Stacked sheets of this shape make the stator core of a servo motor that gives 7.2 Nm peak and runs to 6,000 rpm with ten poles, round a 35 mm rotor that needs a 0.5 mm air gap. Each of twelve teeth carries 68 turns of 0.6 mm wire, laid by a 1.8 mm needle over 0.25 mm slot liners, and the core must stay inside a moulded body 79.6 mm square whose corners are cut away beyond 25.7 mm from both centre lines. From the shaft axis, M4 studs pass at (21.2, 35.4) mm and its quarter turns, an M3 earth screw passes at (−21.2, 35.4), and end insulators press six 1.58 mm pegs in at 34.4 mm radius, starting at 15° on a tooth's centre line; 6.6 million sheets are needed a year.

Ten poles at 6,000 rpm reverse the field at 500 Hz, so I choose thin, low-loss sheet: M270-35A, 0.35 mm, stamped in a progressive die.

The bore is 36 mm, for the air gap. Teeth are 5.6 mm wide and the slots reach about 34.2 mm from the axis at their deepest. Behind the thinnest slots 4.3 mm of iron remains, more than the 2.8 mm that half a tooth's flux needs, so the yoke does not choke the teeth. Slot mouths are 2.5 mm, which passes the 1.8 mm needle.

The outline follows the body, 77 mm across flats, and leaves a 1.3 mm skin of moulding. Its lobes hold the 4.3 mm stud holes and the 3.4 mm earth hole outside the main flux path. The six peg holes are 1.5 mm, for a press fit, and sit behind teeth. Four grooves of 1 mm radius, also behind teeth, keep the weld seams within the outline.

The part in CadQuery (millimetres):

```python
"""Lamination."""

import math
import cadquery as cq

BODY, RELIEF, RELIEF_R = 79.6, 25.7, 5.5
SCREW_FAR, SCREW_NEAR = 35.4, 21.2  # a stud's distances from the two centre lines, and the earth screw's; BRACKET_SCREWS holds the places of the four studs
FINE_DRAFT = 0.6
STUD_HOLE = 4.3
TEETH, FIRST_TOOTH = 12, 15
LAMINATION_T = 0.35
SKIN, CORE_CORNER_R, BORE_D = 1.3, 2, 36
TOOTH_W, SHOE_R, YOKE_R, SLOT_MOUTH, SLOT_CORNER_R = 5.6, 19.3, 33, 2.5, 0.5
PEGS = 6
PEG_R = 34.4
PEG_D = 1.5
WELD_GROOVE_R = 1
HALF_PITCH = 180 / TEETH
EARTH_AT = (-SCREW_NEAR, SCREW_FAR)
M3_CLEAR = 3.4
QUARTERS = (0, 90, 180, 270)


def tan(degrees):
    return math.tan(math.radians(degrees))


def turned(point, degrees):
    """A point in the plane, turned about the motor axis."""
    c, s = math.cos(math.radians(degrees)), math.sin(math.radians(degrees))
    return point[0] * c - point[1] * s, point[0] * s + point[1] * c


BRACKET_SCREWS = [turned((SCREW_NEAR, SCREW_FAR), a) for a in QUARTERS]
WELD_GROOVES = [turned((BODY / 2 - SKIN, -(BODY / 2 - SKIN) * tan(FIRST_TOOTH)), a) for a in QUARTERS]  # each behind a tooth


def relief_corners(inset=0.0):
    """The room for a mounting bolt's head; its walls lean a little, so that the mould's side cores draw."""
    wall, far, lean = RELIEF - inset, RELIEF - inset + BODY, BODY * tan(FINE_DRAFT)
    return [(wall, wall), (far, wall - lean), (far, far), (wall - lean, far)]


def corner_relief(inset=0.0):
    return (
        cq.Workplane("XY")
        .polyline(relief_corners(inset))
        .close()
        .extrude(LAMINATION_T)
        .edges("|Z")
        .edges(cq.selectors.NearestToPointSelector((0, 0, 0)))
        .fillet(RELIEF_R + inset)
    )


def outline(inset, corner):
    """The square body with a relief at each corner."""
    side = BODY - 2 * inset
    body = cq.Workplane("XY").rect(side, side).extrude(LAMINATION_T)
    relief = corner_relief(inset)
    for a in QUARTERS:
        body = body.cut(relief.rotate((0, 0, 0), (0, 0, 1), a))
    return (
        body.edges("|Z")
        .filter(lambda e: max(abs(e.Center().x), abs(e.Center().y)) > side / 2 - 0.01)
        .fillet(corner)
    )


def slot_corners():
    """Corners of the slot that lies along X, from one shoe's lip round to the other's."""
    lip = SHOE_R * tan(HALF_PITCH) - SLOT_MOUTH / 2 / math.cos(math.radians(HALF_PITCH))
    flank = TOOTH_W / 2
    side = [turned(p, -HALF_PITCH) for p in ((SHOE_R, lip), (SHOE_R, flank), (YOKE_R, flank), (YOKE_R, YOKE_R * tan(HALF_PITCH)))]
    return side + [(x, -y) for x, y in side[-2::-1]]


def core_outline():
    """The core's rim, with four weld grooves."""
    return (
        outline(SKIN, CORE_CORNER_R)
        .pushPoints(WELD_GROOVES)
        .circle(WELD_GROOVE_R)
        .cutBlind(LAMINATION_T)
    )


def make_slot():
    corners = slot_corners()
    return (
        cq.Workplane("XY")
        .polyline([(BORE_D / 2 - 1, -SLOT_MOUTH / 2), *corners, (BORE_D / 2 - 1, SLOT_MOUTH / 2)])
        .close()
        .extrude(LAMINATION_T)
        .edges("|Z")
        .filter(lambda e: any(math.dist((e.Center().x, e.Center().y), c) < 0.01 for c in corners[1:-1]))
        .fillet(SLOT_CORNER_R)
    )


def make_lamination():
    lamination = core_outline().moveTo(0, 0).circle(BORE_D / 2).cutBlind(LAMINATION_T)
    slot = make_slot()
    for i in range(TEETH):
        angle = FIRST_TOOTH + HALF_PITCH + i * 360 / TEETH
        lamination = lamination.cut(slot.rotate((0, 0, 0), (0, 0, 1), angle))
    pegs = [turned((PEG_R, 0), FIRST_TOOTH + i * 360 / PEGS) for i in range(PEGS)]
    for places, d in ((pegs, PEG_D), (BRACKET_SCREWS, STUD_HOLE), ([EARTH_AT], M3_CLEAR)):
        lamination = lamination.pushPoints(places).circle(d / 2).cutBlind(LAMINATION_T)
    return lamination


result = make_lamination()
```
